The forearm of a small robot is an aluminium tube, and your part joins it to the elbow casting. We need 40 a year.

Datum: the casting's end face. It has a socket 82 in bore and 12 deep. The casting is 98 across outside, but only 95 over the last 12, where a rubber band about 100 across covers the screws. Eight countersunk M4 × 12 screws come in radially, evenly spaced, 6 below the face; their tips end at a radius of 35.2. The arm has to be taken apart here.

The tube is 75 outside and bored to 70.8 for a depth of 26. It starts no more than 30 from the face and is never removed. Wires for the wrist run through the middle.

The joint carries 60 N m of bending and 25 N m of twist, both reversing, and must not work loose. Keep it light, because the shoulder has to lift it. Dry rooms; the outside stays visible.

Every surface is round, so the collar is turned from 6061-T6 and left bare.

The tube's end is permanent, so it is bonded. A plug of 70.68 mm leaves an even glue line of 0.06 mm and is 25 mm long. Bending loads the glue with about 60,000 / (π × 35.3² × 25) = 0.6 MPa, so the length is ample.

The other end has to come apart, so it is a spigot of 81.9 mm with eight M4 threads. It is 11.7 mm long. The collar then seats on its shoulder alone, and not on the socket's floor as well. The spigot's wall is 7 mm: the screws find 5.7 mm of thread, and their tips stay 1.2 mm short of the inside, where the wires run.

Between the two, after a 3 mm land, the outside tapers from 98 to 75 mm over 15 mm, which avoids a sharp step. The bore is 68 mm at the spigot and 63 mm in the plug, to save weight.

The model, in build123d:

```python
"""Elbow collar."""

import math
from types import SimpleNamespace as Sizes
from build123d import *

BOND = 0.06
LEAD_IN = 0.5
ELBOW_PORT = Sizes(d=98, seat=95, band=100, socket=82, deep=12, m=4, n=8, screw=12)
PORT_PLAY = 0.1
ELBOW_COLLAR = Sizes(port=ELBOW_PORT, tube=75, flare=18, plug=25, bore=63, mouth=68)
COLLAR_RELIEF = 0.3  # between a collar's spigot and the floor of its socket
BORED_WALL = 2.1
DOWN = (Align.CENTER, Align.CENTER, Align.MAX)


def polar(r, angle):
    return r * math.cos(math.radians(angle)), r * math.sin(math.radians(angle))


def radial(r, angle, z):
    """A face on a cylinder, looking outward."""
    return Plane((*polar(r, angle), z), (0, 0, 1), (*polar(1, angle), 0))


def outline(points, plane=Plane.XZ):
    with BuildSketch(plane) as sketch:
        with BuildLine():
            Polyline(*points, close=True)
        make_face()
    return sketch.sketch


def holes(face, points, d, depth):
    with Locations(*[face.location * Pos(*p) for p in points]):
        Cylinder(d / 2, depth, align=DOWN, mode=Mode.SUBTRACT)


CENTRE = [(0, 0)]


def port_screws(port, r):
    """The faces of a port's radial screws at radius r; the port's end face is z = 0, and it looks up."""
    return [radial(r, (k + 0.5) * 360 / port.n, -port.deep / 2) for k in range(port.n)]


c = ELBOW_COLLAR

p, tip = c.port, COLLAR_RELIEF - c.port.deep
r, plug, top = (p.socket - PORT_PLAY) / 2, c.tube / 2 - BORED_WALL - BOND, c.flare + c.plug
with BuildPart() as collar:
    revolve(outline([(c.mouth / 2, tip), (r - LEAD_IN, tip), (r, tip + LEAD_IN), (r, 0), (p.d / 2, 0), (p.d / 2, 3), (c.tube / 2, c.flare),
                     (plug, c.flare), (plug, top - 1), (plug - LEAD_IN, top), (c.bore / 2, top), (c.bore / 2, c.flare), (c.mouth / 2, 0)]), Axis.Z)
    for face in port_screws(p, p.socket / 2):
        holes(face, CENTRE, p.m, (p.socket - c.mouth) / 2 + 1)

result = collar.part
```
